- Where a motor shaft leaves the dry hull of a bath toy, this part holds the shaft seal and centres the motor.
- Datum: the shaft's axis, vertical; z = 0 at the underside of the hull's wall. Water is below.
- Hull (ABS): a bore 9.06 mm across, from z = 0 up to the motor's face at z = 3.3.
- Motor: a round nose 6.15 mm across reaches down to z = 1.7; shaft 2 mm.
- Seal: a bought rubber lip seal, 6 mm outside, 2 mm high, packed with grease and put in from above before the motor.
- A gear on the shaft begins at z = -1.7.
- 3 kPa of soapy water for 30 minutes; shaft at 5,200 rpm.
- 200,000 a year.

Seal, motor and hull have to share one axis, so one small moulding carries all three fits. It is ABS, which bonds to the hull with solvent.

The body is 9 mm across, and an 11 mm flange, 1.3 mm thick, meets the hull's underside. The flange sets the height, adds bonding face and stays 0.4 mm above the gear. The upper bore is 6.21 mm and centres the motor's nose with 0.03 mm all round. Below it a short cone leads the seal into a 5.9 mm seat, 0.1 mm under its size, so it grips.

A 1 mm floor closes the seat except for a 2.3 mm hole, which the shaft does not touch. The floor keeps the grease round the lip. Water pushes the seal upward, where the motor's nose stops it. All inner steps open upward, so a plain core forms them.

CAD program (FreeCAD, mm):

```python
"""Seal collar."""

import FreeCAD as App
import Part
from FreeCAD import Vector

MOTOR_Z = 31.3
NOSE_D = 6.15
NOSE_LENGTH = 1.6
SHAFT_D = 2
COLLAR_D, COLLAR_FLANGE = 9, (11, 1.3)
LIP_SEAL_D = 6
LIP_SEAL_W = 2
CEILING = 28  # underside of the hull's wall, z = 0 here; this and MOTOR_Z are heights above the floor under the toy


def turned(corners):
    """Revolves corners (r, z) about z."""
    points = [Vector(r, 0, z) for r, z in corners]
    face = Part.Face(Part.makePolygon(points + points[:1]))
    return face.revolve(Vector(0, 0, 0), Vector(0, 0, 1), 360)


(d, t), top, shaft = COLLAR_FLANGE, MOTOR_Z - CEILING, SHAFT_D / 2 + 0.15
nose, seat, gland = NOSE_D / 2 + 0.03, LIP_SEAL_D / 2 - 0.05, top - NOSE_LENGTH
outer = [(shaft, -t), (d / 2, -t), (d / 2, 0), (COLLAR_D / 2, 0), (COLLAR_D / 2 - 0.02, top - 0.4), (COLLAR_D / 2 - 0.3, top)]
collar = turned(outer + [(nose + 0.3, top), (nose, top - 0.3), (nose, gland), (seat, gland - 0.4), (seat, gland - LIP_SEAL_W), (shaft, gland - LIP_SEAL_W)])

# the flange's lower rim
rim = [
    e
    for e in collar.Edges
    if isinstance(e.Curve, Part.Circle) and abs(e.Curve.Radius - d / 2) < 1e-4 and abs(e.Curve.Center.z + t) < 1e-4
]
collar = collar.makeFillet(0.4, rim)

result = collar
Part.show(result)
```
